This is the axle for a small wheel in a fork, under a robot that cleans pool floors. Measure from the outer face of the near leg. The near leg is 3 mm thick with a 6.3 mm hole. The far leg runs from 25.6 to 28.6 mm, and its hole is 5.4 mm. Between them turns a wheel with a hub 21.2 mm long and a 6.5 mm bore, which allows for 0.2 mm of swelling in the axle. Outside each leg there is 4.5 mm of room before the fork, as it swings, meets the wheel well. Assemblers fit it by hand from the near side, without tools, and it must then stay in under pool water for years. If the robot is put down on one end, full of water, the axle takes 80 N. Yearly need: 120,000.

Fitting by hand without tools means a snap, so I mould the axle in PA6, which is tough and springs well once it has taken up water. The wheel's bore already allows for the swelling.

The head is 13 mm across and 3 mm thick, inside the room outside the near leg. The 6 mm journal carries the whole hub: 80 / (6 × 21.2) = 0.6 N/mm². At 25.1 mm it steps down to 5.2 mm to enter the smaller hole. The barb starts at 28.9 mm, which leaves 0.3 mm of end play over the fork's 28.6.

The barb measures 6.2 mm, so each side must spring in by 0.4 mm to pass the 5.4 mm hole. A 1.4 mm slit, 9.3 mm deep, lets it. The barb stands out only in the direction that the legs spring. A tapered bore from the tip keeps the walls thin and even. The mould parts along the axis, and one slide forms bore and slit.

The model, in FreeCAD:

```python
"""End wheel pin. The outer face of the near leg is z = 0; the axle runs from there toward -z, and its head stands on +z."""

import FreeCAD as App
import Part
from FreeCAD import Vector
import math

AXLE_D = 6
AXLE_HEAD = 13
AXLE_HEAD_H = 3
END_GRIP = 28.9
PIN_TIP_D = 5.2
PIN_TIP_L = 3.8
PIN_BARB = 6.2


def post(d, z0, z1, draft=0.7):
    """A round boss or core pin: d across at z1, growing toward its root at z0."""
    root = d / 2 + abs(z1 - z0) * math.tan(math.radians(draft))
    return Part.makeCone(root, d / 2, abs(z1 - z0), Vector(0, 0, z0), Vector(0, 0, z1 - z0))


def slab(length, width, z0, z1, draft=0.8):
    """A rib, pad or pocket: length x width at z1, growing toward its root at z0."""
    grow = abs(z1 - z0) * math.tan(math.radians(draft))
    sections = []
    for z, x, y in ((z0, length / 2 + grow, width / 2 + grow), (z1, length / 2, width / 2)):
        sections.append(Part.makePolygon([Vector(-x, -y, z), Vector(x, -y, z), Vector(x, y, z),
                                          Vector(-x, y, z), Vector(-x, -y, z)]))
    return Part.makeLoft(sections, True, True)


def turned(points):
    """A solid of revolution about z through (radius, z) points; a third number rounds that corner."""
    section = [Vector(p[0], 0, p[1]) for p in points]
    body = Part.Face(Part.makePolygon(section + section[:1])).revolve(Vector(0, 0, 0), Vector(0, 0, 1), 360)
    for r, z, radius in [p for p in points if len(p) == 3]:
        corner = [e for e in body.Edges if isinstance(e.Curve, Part.Circle)
                  and abs(e.Curve.Center.z - z) < 1e-5 and abs(e.Curve.Radius - r) < 1e-5]
        body = body.makeFillet(radius, corner)
    return body


def barb(neck, overall, z, length):
    """The head of a split pin, from z down. It stands out only along y, the way that the legs spring."""
    sections = []
    for level, wide, thick in ((z, overall, neck), (z - 0.5, overall, neck), (z - length, neck - 0.1, neck - 0.3)):
        x, y = thick / 2, (wide - thick) / 2
        a, b = Vector(x, -y, level), Vector(x, y, level)
        c, d = Vector(-x, y, level), Vector(-x, -y, level)
        sections.append(Part.Wire([
            Part.LineSegment(a, b).toShape(),
            Part.Arc(b, Vector(0, wide / 2, level), c).toShape(),
            Part.LineSegment(c, d).toShape(),
            Part.Arc(d, Vector(0, -wide / 2, level), a).toShape(),
        ]))
    return Part.makeLoft(sections, True, True)


def pin_core(grip):
    """A pin's bore, and the slit that lets its barb spring in."""
    core = post(2.5, -grip - 4, -0.5, 0.55)
    return core.fuse(slab(9, 1.4, -grip - 4, -grip + 5.8, draft=0.55)).removeSplitter()


grip = END_GRIP

r, neck = AXLE_D / 2, PIN_TIP_D / 2
pin = turned([(0, AXLE_HEAD_H), (AXLE_HEAD / 2, AXLE_HEAD_H - 0.25, 0.7), (AXLE_HEAD / 2, 0.05), (r, 0), (r, PIN_TIP_L - grip + 0.4),
              (neck, PIN_TIP_L - grip), (neck, -grip), (0, -grip)])
pin = pin.fuse(barb(PIN_TIP_D, PIN_BARB, -grip, 3.5)).removeSplitter()
pin = pin.cut(pin_core(grip))

result = pin.removeSplitter()
Part.show(result)
```
